One rubber part has to seal a cable cover to a motor housing, and the cable to the cover. Origin: the flat seat on the housing, under the cover's middle; x points to the cable's exit.
- The cover is 23 mm long. It stands on two rails 0.8 mm high and 29 mm apart inside. M3 screws pass at x ±5.8, y ±14.5 mm.
- Its front wall, from x 9.5 to 11.5, has a mouth 20.4 mm wide whose top is 17.1 mm above the seat. The mouth narrows upward by 3.2° a side. Behind the wall the cover's ceiling is 18.1 mm above the seat.
- The housing window runs from x -7.9 to 2.9 and is 21.8 mm wide. Three wires pass its edges.
- The cable is 10.5 mm across, 10.8 mm above the seat. A ferrule on it pulls against the gasket from inside.

IP55, -25 to 110 °C at the seat, some oil. 2,000 a year.

Sealing two joints at right angles with one part calls for moulded rubber, and NBR stands the oil. Ordinary NBR hardens and takes a set above about 100 °C, so for 110 °C at the seat order a peroxide-cured grade rated from -25 to 120 °C. A frame 1 mm thick lies between the rails. They stop the cover at 0.8 mm, so the frame is squeezed by 20% however hard the screws are driven. The frame is 28.6 mm wide and notched round the screws.

A block fills the cover's mouth. It is 0.4 mm oversize on each side and 0.45 mm at the top, and tapers by the same 3.2°, so the cover presses it tight on its way down. The cable hole is 9.45 mm, a tenth under the jacket.

The ferrule's pull would push the block out through the mouth. A bead on top, behind the front wall, holds it back, and a lip 2 mm thick outside stops it from sliding in. Below the frame a collar with a 0.9 mm wall reaches 3.5 mm into the window and keeps the wires off its metal edge.

The part in FreeCAD (millimetres):

```python
"""Power gasket."""

import math

import FreeCAD as App
import Part
from FreeCAD import Vector

CLEAR = {3: 3.4, 4: 4.5, 5: 5.5}  # clearance holes
COVER_WALL = 2
COVER_R, COVER_DRAFT = 1.5, 1.5
COVER_ROOM, COVER_CEILING, COVER_LINTEL, MOUTH_DRAFT = 20.4, 17.3, 16.3, 3.2
GASKET_T, GASKET_SQUEEZE, GRIP_L, GRIP_SQUEEZE = 1, 0.2, 5, 0.45
GRIP_HOLE = 0.9  # the holes are moulded at this share of their jackets
LINER_T, LINER_L = 0.9, 3.5  # the gasket lines the window in the housing
RAIL_H, RAIL_GAP = GASKET_T - GASKET_SQUEEZE, 0.2  # the cover stands on two rails beside its gasket
SEAT_R = 2
POWER_D = 10.5
POWER_COVER = dict(length=23, screws=(11.6, 29), lip=(2, 23), window=(-7, 2, 20),
                   cables=[(POWER_D, 0, 10)])


def cover_screws(cover):
    return [(i * cover["screws"][0] / 2, j * cover["screws"][1] / 2) for i in (-1, 1) for j in (-1, 1)]


def block(x, z, length, width, height):
    """A box centred on (x, 0), standing on z."""
    return Part.makeBox(length, width, height, Vector(x - length / 2, -width / 2, z))


def rounded_block(x, z, length, width, height, radius):
    """A block with rounded upright edges."""
    box = block(x, z, length, width, height)
    upright = [e for e in box.Edges if e.BoundBox.ZLength > height / 2]
    return box.makeFillet(radius, upright)


def tapered_block(x, z, length, width, height, taper):
    """A block whose four sides lean inwards by the taper angle."""
    wires = []
    for h in (0, height):
        inset = h * math.tan(math.radians(taper))
        dx, dy = length / 2 - inset, width / 2 - inset
        wires.append(Part.makePolygon([
            Vector(x - dx, -dy, z + h),
            Vector(x + dx, -dy, z + h),
            Vector(x + dx, dy, z + h),
            Vector(x - dx, dy, z + h),
            Vector(x - dx, -dy, z + h),
        ]))
    return Part.makeLoft(wires, True, True)


cover = POWER_COVER

length, (lip, lip_width), (start, end, across) = cover["length"], cover["lip"], cover["window"]
front, rise = length / 2, RAIL_H
middle = (start + end) / 2

gasket = rounded_block(0, 0, length, cover["screws"][1] - 2 * RAIL_GAP, GASKET_T, COVER_R)
for x, y in cover_screws(cover):
    gasket = gasket.cut(Part.makeCylinder(CLEAR[3] / 2, GASKET_T + 2, Vector(x, y, -1)))

liner = rounded_block(middle, -LINER_L, end - start + 2 * LINER_T, across + 2 * LINER_T, LINER_L, SEAT_R + LINER_T)
window = rounded_block(middle, -LINER_L - 1, end - start, across, LINER_L + GASKET_T + 2, SEAT_R)
gasket = gasket.fuse(liner).cut(window)

grip = tapered_block(front - GRIP_L / 2 + 0.5, 0, GRIP_L + 1, COVER_ROOM + 2 * GRIP_SQUEEZE,
                     rise + COVER_LINTEL + GRIP_SQUEEZE, MOUTH_DRAFT)
# a bead behind the cover's lintel takes the cables' pull
bead = tapered_block(front - COVER_WALL - 1.25, rise + COVER_LINTEL, 1.5, COVER_ROOM - 3,
                     COVER_CEILING - COVER_LINTEL, COVER_DRAFT)
front_lip = block(front + lip / 2, 0, lip, lip_width, rise + COVER_LINTEL)
gasket = gasket.fuse(grip).fuse(bead).fuse(front_lip).removeSplitter()

for d, y, z in cover["cables"]:
    gasket = gasket.cut(Part.makeCylinder(GRIP_HOLE * d / 2, length, Vector(0, y, z + rise), Vector(1, 0, 0)))

result = gasket.removeSplitter()
Part.show(result)
```
